Two cheeks, 96 mm apart inside, carry a robot's shoulder; one design should serve both sides. 400 a year. Datum: shoulder axis, x forward, y up, mm.

- Reducer, on the inner face: eight M3 on a 56 circle; 26 N m at a sudden stop. The 47.97 spigot of its input housing passes through the plate into its 48 bore; the housing's flange, 62 across, lies on the outer face.
- Motor, 95 long between the cheeks, its tail 56 square with the corners cut 10 by 10, 50 pilot, four M4 on a 70 circle: at (1.1, -61.5) on one side, (-90.6, -61.5) on the other. Each shifts 2 along its line to the shoulder to tension a belt outside the cheek.
- Turntable edge: M3 threads at y -97, x -81, -43, -23, 7; 4 mm dowels at (-67, -98), (-9, -98).
- Link post, 10 diameter, at (-43.3, 25), M3 screws 8 to each side.
- Tie bars, M4: (28.5, -23.4), (-41, -38.2).
- M3 screws: covers (22.5, 29), (-62, 30), (22, -92.5), (-52, -92); guard (-102, 24.5), (-84, 27.5).
- 4 mm zeroing pin at (-34.7, -4.9).
- Covers' inside: x -124.5 to 34.5, y -100 to 45, top falling 6° rearward, corners rounded 32.5 at the top and 22.5 at the bottom, open at the turntable.
- Belts must be shut off from the space between the cheeks.

One flat plate can hold every bore in true relation, so I take 8 mm 6061, cut the blank by laser and machine the bores, slots and pocket. It is anodised.

Both motor patterns are cut in every plate. The same piece then serves right and left, and each side uses the pattern it needs. The other motor's tail, 1 mm away, covers the unused pilot opening. It leaves the four unused screw slots open, 4.5 by 6.5 mm each: they lie 35 mm from the motor's axis on the diagonals, where the tail's cut corners reach only 32.5 mm. So I close each one with a 10 mm patch of adhesive foil on the plate's inner face, before the two sides are joined. The 4 mm zeroing hole is open too once its pin is out; a 7 mm patch on the outer face closes it before the covers go on, and clears the housing's flange by 35 - 31 - 3.5 = 0.5 mm. The model shows the bare plate, without these patches. The 50.4 mm pilot openings and the 4.5 mm screw holes are slots with 2 mm of travel, aimed at the shoulder, so a motor slides straight away from its driven pulley.

The plate is bored to 48 mm for the housing's spigot, which leaves it 0.03 mm of play. At a sudden stop its 26 N m reaches the turntable through two dowels 58 mm apart: 26 / 0.058 = 448 N each, or 36 MPa of shear in a 4 mm pin.

Behind the shoulder the plate is pocketed to save mass. A 1.5 mm web stays, because a through window would open the belt's space to the moving arm.

CAD program (CadQuery, mm):

```python
"""Cheek. One plate serves both sides, and shuts the belt off from the space between the two.

The origin lies 35 mm behind the shoulder axis and 259 mm below it; x is forward, y up.
"""

import math
import cadquery as cq


def polar(radius, angle, centre=(0, 0)):
    return centre[0] + radius * math.cos(math.radians(angle)), centre[1] + radius * math.sin(math.radians(angle))


def circle_of(diameter, count, start=0.0, centre=(0, 0)):
    return [polar(diameter / 2, start + 360 * k / count, centre) for k in range(count)]


SHOULDER = (35, 259)
LEVEL_ARM = 50
REAR_ANGLE = 150
REAR_PIVOT = polar(LEVEL_ARM, REAR_ANGLE, SHOULDER)
SLIP = 0.03
LEAD = 0.3
CLEAR = {2: 2.4, 2.5: 2.9, 3: 3.4, 4: 4.5, 5: 5.5, 6: 6.6}
GAUGE = 4  # the zeroing pin, used while the covers are off; a 7 mm foil patch then closes its hole
MOTOR_PILOT = 50
MOTOR_PCD = 70
MOTOR_TRAVEL = 2  # in the slots that tension a belt
BELT_PITCH = 3
TEETH = 40
SHORT_BELT, LONG_BELT = 243, 339
SHORT_SPAN, LONG_SPAN = (SHORT_BELT - TEETH * BELT_PITCH) / 2, (LONG_BELT - TEETH * BELT_PITCH) / 2
GEAR_PILOT = 48
GEAR_PCD = 56
TURRET_FRONT, TURRET_BACK, TURRET_BOTTOM, TURRET_PEAK, TURRET_SLOPE = 72, -92, 156.5, 307, 6
TURRET_WALL = 2.5
TURRET_TOP_R = 35
TURRET_LOW_R = 25
TURRET_SCREWS = [(57.5, 288), (-27, 289), (57, 166.5), (-17, 167)]
SLOT_PLATE_SCREWS = [(-67, 283.5), (-49, 286.5)]
TURNTABLE_BACK = -54
TURNTABLE_FRONT = 50
TURNTABLE_Z = 153
CHEEK = 8
CHEEK_WEB = 1.5
CHEEK_POCKET = [(-83, 234, 8), (-6, 234, 8), (-6, 269, 8), (-83, 278, 24)]
CHEEK_SCREWS, CHEEK_DOWELS = [(x, 162) for x in (-46, -8, 12, 42)], [(-32, 161), (26, 161)]
J3_BELT_ANGLE, J2_BELT_ANGLE = 271, 214.2  # from the shoulder to each motor
J3_MOTOR, J2_MOTOR = polar(SHORT_SPAN, J3_BELT_ANGLE, SHOULDER), polar(LONG_SPAN, J2_BELT_ANGLE, SHOULDER)
STOP_BARS = [(63.5, 235.6), (-6, 220.8)]
POST = 10
POST_SCREWS = [(-8, 0), (8, 0)]
REAR_HORN = 188
GAUGE_AT = polar(35, REAR_HORN)  # the zeroing pin's hole, from the shoulder


def slab(corners, height):
    """A flat plate through corners (x, y, radius)."""
    body = cq.Workplane("XY").polyline([(x, y) for x, y, _ in corners]).close().extrude(height)
    for x, y, radius in corners:
        body = body.edges(cq.selectors.NearestToPointSelector((x, y, height / 2))).fillet(radius)
    return body


def turret_corners(inset):
    """The turret's side outline, drawn in by inset: front foot, front top, back top, back foot."""
    front, back, bottom, slope = TURRET_FRONT - inset, TURRET_BACK + inset, TURRET_BOTTOM + inset, math.radians(TURRET_SLOPE)
    top = lambda x: TURRET_PEAK - (TURRET_FRONT - x) * math.tan(slope) - inset / math.cos(slope)
    return [(front, bottom, TURRET_LOW_R - inset), (front, top(front), TURRET_TOP_R - inset), (back, top(back), TURRET_TOP_R - inset), (back, bottom, TURRET_LOW_R - inset)]


foot = (
    cq.Workplane("XY")
    .box(TURNTABLE_FRONT - TURNTABLE_BACK, 14, CHEEK, centered=(True, True, False))
    .edges("|Z")
    .fillet(1)
    .translate(((TURNTABLE_FRONT + TURNTABLE_BACK) / 2, TURNTABLE_Z + 7.5, 0))
)
part = slab(turret_corners(TURRET_WALL + 0.8), CHEEK).union(foot).faces(">Z").workplane()

# Fitting bores, with a lead-in at each mouth
gauge_hole = (SHOULDER[0] + GAUGE_AT[0], SHOULDER[1] + GAUGE_AT[1])
for points, diameter in (([SHOULDER], GEAR_PILOT), ([REAR_PIVOT], POST), (CHEEK_DOWELS, 4 + SLIP), ([gauge_hole], GAUGE + SLIP)):
    part = part.pushPoints(points).hole(diameter)
part = part.edges("%CIRCLE").filter(lambda e: e.IsClosed()).chamfer(LEAD)

# Each side uses one motor's pattern; 10 mm foil patches close the other's screw slots
for centre, angle in ((J2_MOTOR, J2_BELT_ANGLE), (J3_MOTOR, J3_BELT_ANGLE)):
    for points, width in (([centre], MOTOR_PILOT + 0.4), (circle_of(MOTOR_PCD, 4, 45, centre), CLEAR[4])):
        part = part.pushPoints(points).slot2D(width + MOTOR_TRAVEL, width, angle).cutThruAll()

part = part.cut(slab(CHEEK_POCKET, CHEEK - CHEEK_WEB).translate((0, 0, CHEEK_WEB)))

post_screws = [(REAR_PIVOT[0] + x, REAR_PIVOT[1] + y) for x, y in POST_SCREWS]
for points, diameter in (
    (circle_of(GEAR_PCD, 8, 22.5, SHOULDER) + CHEEK_SCREWS, CLEAR[3]),
    (STOP_BARS, CLEAR[4]),
    (TURRET_SCREWS + SLOT_PLATE_SCREWS + post_screws, 3),
):
    part = part.pushPoints(points).hole(diameter)

result = part
```
